Behind the rear vent of a delivery robot sit a cooling fan and two loudspeakers, which need one common support. Datum: x from the robot's middle, z down from the deck's underside, y forward from the face that fan and loudspeakers lie on.

- Deck above has two 4.5 mm holes at x = ±50, y = 15; screws come from above
- Fan 60 × 60 × 15, on the rear side, centred at x = 0, z = 50; air passage 57 mm; four M3 screws on a 50 mm square
- Loudspeakers 40 × 40, fitted from the rear, centred at x = ±61, z = 60; baskets 34 mm across reach 18 mm forward; four M3 screws each on a 32 mm square
- There is no room for a spanner in front once it is mounted
- Total load about 110 g, with fan vibration
- Room: x = ±115, z down to 95
- 200 a year

At 110 g strength hardly matters; twelve M3 fixings and two M4 fixings without a spanner do. So the bracket is an angle of 1.5 mm DC01, which takes pressed-in clinch nuts, laser-cut, folded once and powder-coated.

The upright face is 180 mm wide and 88 mm high. It ends 9 mm beyond the loudspeakers at the sides and 8 mm below them. A 57 mm hole matches the fan's air passage. Two 35 mm holes let the loudspeaker baskets through and leave 3 mm of metal to the nearest nut holes.

The top flange is 24 mm deep and lies under the deck. Its two M4 nuts sit 15 mm from the face, so the deck screws go in from above after fan and loudspeakers have been fitted on the bench.

The part in build123d (millimetres):

```python
"""Fan bracket. y = 0 on the face that carries fan and loudspeakers; z is the height above the floor, with the deck's underside at z = 300."""

from build123d import *

DECK_Z = 300
ROOF_Z = 961
SIDES = (-1, 1)  # left, right
CLINCH = {3: (4.2, 6.3, 1.5), 4: (5.4, 7.9, 2), 5: (6.4, 8.7, 2), 6: (8.7, 11, 4)}  # shank, body, height
PANEL_T = 1.5
BRACKET_Y, BRACKET_W, BRACKET_LOW, BRACKET_FLANGE, BRACKET_SCREWS = -236, 180, 212, 24, [(-50, -221), (50, -221)]
FAN_BORE = 57
FAN_PITCH = 50
FAN_Z = 250
SPEAKER_CUT = 35
SPEAKER_PITCH = 32
SPEAKER_X = 61
SPEAKER_Z = 240
HANGING = (Align.CENTER, Align.CENTER, Align.MAX)


def grid(pitch, centre=(0, 0)):
    return [(centre[0] + i * pitch[0] / 2, centre[1] + j * pitch[1] / 2) for i in SIDES for j in SIDES]


def both(points):
    """The points on the left, then on the right."""
    return [(side * x, y) for side in SIDES for x, y in points]


def pierce(points, d, plane=Plane.XY, depth=None):
    """Round holes at points of a plane: right through, or so deep below it."""
    with Locations(*[plane * Pos(*p) for p in points]):
        Cylinder(d / 2, depth or 4 * ROOF_Z, align=HANGING if depth else Align.CENTER, mode=Mode.SUBTRACT)


def folded(points, t, r=None):
    """Section of a sheet with square bends: the points lie on one face, the metal to their left."""
    r = r or t
    ways = [(Vector(b) - Vector(a)).normalized() for a, b in zip(points, points[1:])]
    left = [Vector(-w.Y, w.X) * t for w in ways]
    shifts = [left[0], *(a + b for a, b in zip(left, left[1:])), left[-1]]
    near = [Vector(p) for p in points]
    far = [p + s for p, s in zip(near, shifts)]
    with BuildSketch() as section:
        Polygon(*near, *far[::-1], align=None)
        for a, b, p, q in zip(ways, ways[1:], near[1:], far[1:]):
            inside, outside = (q, p) if a.cross(b).Z > 0 else (p, q)
            fillet(section.vertices().sort_by_distance(outside)[0], r + t)
            fillet(section.vertices().sort_by_distance(inside)[0], r)
    return section.sketch


def fold_across(points, t, x0, x1, r=None):
    """A bent sheet whose section (y, z) runs from x0 to x1."""
    extrude(Plane.YZ.offset(x0) * folded(points, t, r), x1 - x0, dir=(1, 0, 0))


FAN_SCREWS = grid((FAN_PITCH, FAN_PITCH), (0, FAN_Z))
SPEAKER_SCREWS = [p for side in SIDES for p in grid((SPEAKER_PITCH, SPEAKER_PITCH), (side * SPEAKER_X, SPEAKER_Z))]

with BuildPart() as bracket:
    fold_across([(BRACKET_FLANGE, DECK_Z), (0, DECK_Z), (0, BRACKET_LOW)], PANEL_T, -BRACKET_W / 2, BRACKET_W / 2)
    pierce([(0, FAN_Z)], FAN_BORE, Plane.XZ)
    pierce(both([(SPEAKER_X, SPEAKER_Z)]), SPEAKER_CUT, Plane.XZ)
    pierce(FAN_SCREWS + SPEAKER_SCREWS, CLINCH[3][0], Plane.XZ)
    pierce([(x, y - BRACKET_Y) for x, y in BRACKET_SCREWS], CLINCH[4][0])

result = bracket.part
```
